A ten-turn potentiometer reports the position of a motor that makes up to ten turns, and it must never reach its own end stops. Design the gear for its shaft: 6.35 mm in diameter, ending 20.5 mm from the mounting face, with a flat 2.7 mm from the axis from 9 mm on. The potentiometer's threaded bush stands 8 mm off that face. The motor's brass pinion has 30 teeth of module 1, 6 mm wide, lying 16 to 22 mm from the face on an axis 35 mm away. Only the potentiometer's friction loads the teeth, they run dry, and the yearly need is 800.

At a 35 mm centre, 30 teeth of module 1 pair with 40. The potentiometer then makes 7.5 turns for the motor's ten, which leaves 1.25 turns spare at each end if both are set at mid travel when the gear is fixed.

Acetal suits this duty: it runs dry on brass, and the load is only friction. The blank is turned and the teeth are hobbed, as 800 a year would hardly repay a mould.

The hub is 22 mm in diameter and 7 mm long. Set 9 mm from the face, it clears the bush by 1 mm and brings the 6 mm teeth level with the pinion's.

An M3 set screw in the hub bears on the shaft's flat. The hub wall is 7.8 mm thick there, which gives the thread plenty of length in a soft material. Teeth are thinned by 0.1 mm, so the pair turns freely.

The part in build123d (millimetres):

```python
"""Wheel."""

from math import acos, cos, degrees, pi, radians, tan
from build123d import *

POT_SHAFT = 6.35
MODULE = 1
WHEEL_TEETH = 40
BACKLASH = 0.1
HUB_D = 22
HUB = 7
FACE = 6
DRIVE_D = 12
DRIVE_PLAY = 0.05
SOCKET = 12
BOLT_HOLE = 3.1
RIGHT = Plane.YZ.location
CUT = Mode.SUBTRACT


def disc(d, z0, z1, mode=Mode.ADD):
    with Locations((0, 0, (z0 + z1) / 2)):
        Cylinder(d / 2, z1 - z0, mode=mode)


def teeth(count):
    """An involute spur gear of 20 degrees, on top of its hub."""
    pitch, pressure = MODULE * count / 2, radians(20)
    base, root, tip = pitch * cos(pressure), pitch - 1.25 * MODULE, pitch + MODULE

    def flank(r, side):
        roll = acos(min(1, base / r))
        half = (pi * MODULE / 2 - BACKLASH) / (2 * pitch) + tan(pressure) - pressure - tan(roll) + roll
        return Vector(r, 0).rotate(Axis.Z, side * degrees(half))

    with BuildSketch() as tooth:
        with BuildLine():
            for side in (-1, 1):
                Polyline((0, 0), flank(root, side), flank(pitch - 0.85 * MODULE, side))
                ThreePointArc(flank(pitch - 0.85 * MODULE, side), flank(pitch, side), flank(tip, side))
            ThreePointArc(flank(tip, -1), (tip, 0), flank(tip, 1))
        make_face()
    with BuildSketch(Plane.XY.offset(HUB)) as wheel:
        Circle(root)
        with PolarLocations(0, count):
            add(tooth.sketch)
    extrude(wheel.sketch, FACE)


count = WHEEL_TEETH
bore = POT_SHAFT
spigot = 0

with BuildPart() as part:
    disc(HUB_D, 0, HUB)
    teeth(count)
    if spigot:
        disc(DRIVE_D - DRIVE_PLAY, HUB + FACE, HUB + FACE + spigot)
        with Locations(Pos(0, 0, HUB + FACE + spigot - SOCKET / 2) * RIGHT):
            Hole(BOLT_HOLE / 2)
    Hole(bore / 2)
    with Locations(Pos(0, 0, HUB / 2) * RIGHT):  # M3 set screw
        disc(3, 0, HUB_D, CUT)

result = part.part
```
